- Job: carries one driven track wheel of a small robot, overhung outside the hull, and brings it the torque of a chain sprocket inside.
- Positions are measured outward from the robot's middle plane.
- Sprocket: bore 20, hub from 86.7 to 106.7, key 6 x 6 x 14 centred at 97.7.
- Two tapered roller bearings, bore 20, at 116–131 and 140–155. They are fitted from the inner end and clamped toward the wheel.
- Two spacers, bore 20.1 and 9 long: one between the bearings' inner rings, faced to set their end play, and one between the sprocket and the inner bearing, with a 0.3 grease shield.
- Seal sleeve: bore 25.06, from 155.5 to 163.5; its end disc reaches 165.
- Plastic wheel with a metal core: bore 18, from 165 to 219, key 6 x 6 x 40 centred at 192.
- An M6 screw and a 24 mm washer close each end.
- Loads: 25 N m peak drive, 36 N m from the brake, and a 2,600 N blow across the wheel at 192.
- Every gram counts; the robot is near its mass limit.
- 80 a year.

The blow bends the shaft most at the outer bearing: 2,600 N × 44.5 mm = 116 N m, which is 147 MPa on 20 mm. 7075-T6 yields near 500, and weighs about 105 g here where steel would weigh 294. It is turned from bar, and both keyseats are then milled.

A 25 mm collar from 155 to 163.5 is the bearings' shoulder and the sleeve's seat. The bearing seats are 20.01 for a light press. Inboard of them the shaft drops to 19.97, so the inner bearing slides over the sprocket's seat before it grips.

The inner end stops at 87.7, 1 mm inside the sprocket's face. The washer there presses on the sprocket and clamps the whole row. The outer end, at 219.1, stands 0.1 beyond the wheel, so that washer seats on metal and doesn't squeeze the plastic. Both ends are tapped M6, 15 deep.

The model, in CadQuery:

```python
"""Drive shaft."""

import cadquery as cq

WHEEL_W = 54
WHEEL_BORE = 18
TRACK_X = 192
WHEEL_IN, WHEEL_OUT = TRACK_X - WHEEL_W / 2, TRACK_X + WHEEL_W / 2
AXLE_BEARING = (20, 42, 15)
SHIELD_T = 0.3
BEARING_OUT, SPACER_L = 140, 9
BEARING_END, BEARING_IN = BEARING_OUT + AXLE_BEARING[2], BEARING_OUT - SPACER_L - AXLE_BEARING[2]
COLLAR_D = 25
COLLAR_END = WHEEL_IN - 1.5
SPROCKET_OUT, DRIVE_HUB_L, WHEEL_KEY_L, SPROCKET_KEY_L = BEARING_IN - SHIELD_T - SPACER_L, 20, 40, 14
SPROCKET_KEY_X = SPROCKET_OUT - 9
PITCH = {3: 0.5, 4: 0.7, 5: 0.8, 6: 1, 8: 1.25}

KEYWAY_W = 6
SHAFT_TAP = (6, 15)
SHAFT_END = WHEEL_OUT + 0.1  # the end washer is clamped on metal, and doesn't squeeze the plastic hub


def shaft_profile():
    """Wheel seat, collar for the seal's sleeve, two k6 seats for the bearings' cones, and the sprocket's seat."""
    end = SPROCKET_OUT - DRIVE_HUB_L + 1
    profile = [(0, end), (19.97, end), (19.97, BEARING_IN - 1), (20.01, BEARING_IN), (20.01, BEARING_END),
               (COLLAR_D, BEARING_END), (COLLAR_D, COLLAR_END),
               (WHEEL_BORE - 0.03, COLLAR_END), (WHEEL_BORE - 0.03, SHAFT_END), (0, SHAFT_END)]
    return [(d / 2, z) for d, z in profile]


def shaft_keys():
    """Middle, length and floor of each DIN 6885 keyseat."""
    return [(TRACK_X, WHEEL_KEY_L, WHEEL_BORE / 2 - 3.5), (SPROCKET_KEY_X, SPROCKET_KEY_L, 6.5)]


def make_drive_shaft():
    d, depth = SHAFT_TAP
    part = (
        cq.Workplane("XZ")
        .polyline(shaft_profile())
        .close()
        .revolve(360, (0, 0), (0, 1))
        .faces("<Z or >Z")
        .edges()
        .chamfer(0.8)
        .edges(cq.selectors.RadiusNthSelector(-1))
        .chamfer(0.5)
    )
    # blind tapped holes in both ends
    for side in ("<Z", ">Z"):
        part = part.faces(side).workplane().cboreHole(d - PITCH[d], d, depth, depth + 3 * PITCH[d])
    for z, length, floor in shaft_keys():
        part = part.cut(
            cq.Workplane("YZ", origin=(floor, 0, z)).slot2D(length, KEYWAY_W, 90).extrude(KEYWAY_W)
        )
    return part


result = make_drive_shaft()
```
